- Hinge pin for the arms and levers of a heat press: four per press, 1,600 a year.
- It spans two steel cheeks, each 5 mm thick, with reamed 12 mm holes. Their outer faces are 106 mm apart.
- Between them turns a sleeve, 94 mm long in a 96 mm gap, with a PTFE-lined bush of 12 mm bore and 8 mm length at each end.
- From the pin's middle, the bush centres lie at ±43 mm and the cheek centres at ±50.5.
- Worst load 5.3 kN across the pin, shared by both bushes, with up to 60 degrees of swing about 200 times a day.
- The cheeks have no bushes and must not wear. They must not be drawn in on to the sleeve.
- No grease. Hands pass the outer ends.

The load bends the pin between bush and cheek: 2,650 N x 7.5 mm = 20 N m. At 11.9 mm diameter that is 120 MPa, which C45 carries easily. The 0.1 mm of play is taken off the pin, so holes and bushes stay at standard size.

All wear belongs in the lined bushes, so the pin has to stand still in the cheeks. Its body is 105.5 mm long, 0.5 less than the upright's width. Washers under M10 cap nuts nip the cheeks by about 0.25 mm a side, then seat on the pin's shoulders. The shoulders take the rest of the nuts' force, and the sleeve keeps its side play. That holds with the nuts run up at 5 N m, with thread lock: about 2.5 kN, or at most 130 MPa on the 19 mm² where washer and shoulder meet. The 40 N m or so usual for M10 would bring eight times as much and crush the shoulder.

Each end has a 1.5 mm pilot that centres the washer, a relief 7.8 mm in diameter where the threading tool runs out, and 13 mm of length in all. The cap nuts leave smooth ends. It is turned from bar and blackened.

The model, in FreeCAD:

```python
"""Pivot pin. Its body, without the threaded ends, is a little shorter than the upright is wide: the washers nip the cheeks and hold it still, so that the bushes take the wear."""

import FreeCAD as App
import Part
from FreeCAD import Vector

UPRIGHT_W = 106
PIN_D = 11.9
PIN_THREAD = 10
PIN_END = 13
PIN_EDGE = 0.15
PILOT_L, RELIEF_W, RELIEF_D = 1.5, 2.5, 7.8  # the pilot centres the washer on its shoulder
NIP = 0.5
PIN_L = UPRIGHT_W - NIP


def threaded_end(shoulder, way, d, relief, length):
    """Half outline, from a shoulder to the axis: the washer's pilot, a relief and the thread."""
    steps = [(d, 0), (d, PILOT_L), (relief, PILOT_L), (relief, PILOT_L + RELIEF_W), (d, PILOT_L + RELIEF_W), (d, length - 1), (d - 2, length), (0, length)]
    return [(across / 2, shoulder + way * along) for across, along in steps]


d = PIN_D
length = PIN_L

half = [
    (d / 2, length / 2 - PIN_EDGE),
    (d / 2 - PIN_EDGE, length / 2),
    *threaded_end(length / 2, 1, PIN_THREAD, RELIEF_D, PIN_END),
]

outline = [Vector(x, 0, z) for x, z in half + [(x, -z) for x, z in reversed(half)]]
profile = Part.Face(Part.makePolygon(outline + outline[:1]))
result = profile.revolve(Vector(0, 0, 0), Vector(0, 0, 1), 360)

Part.show(result)
```
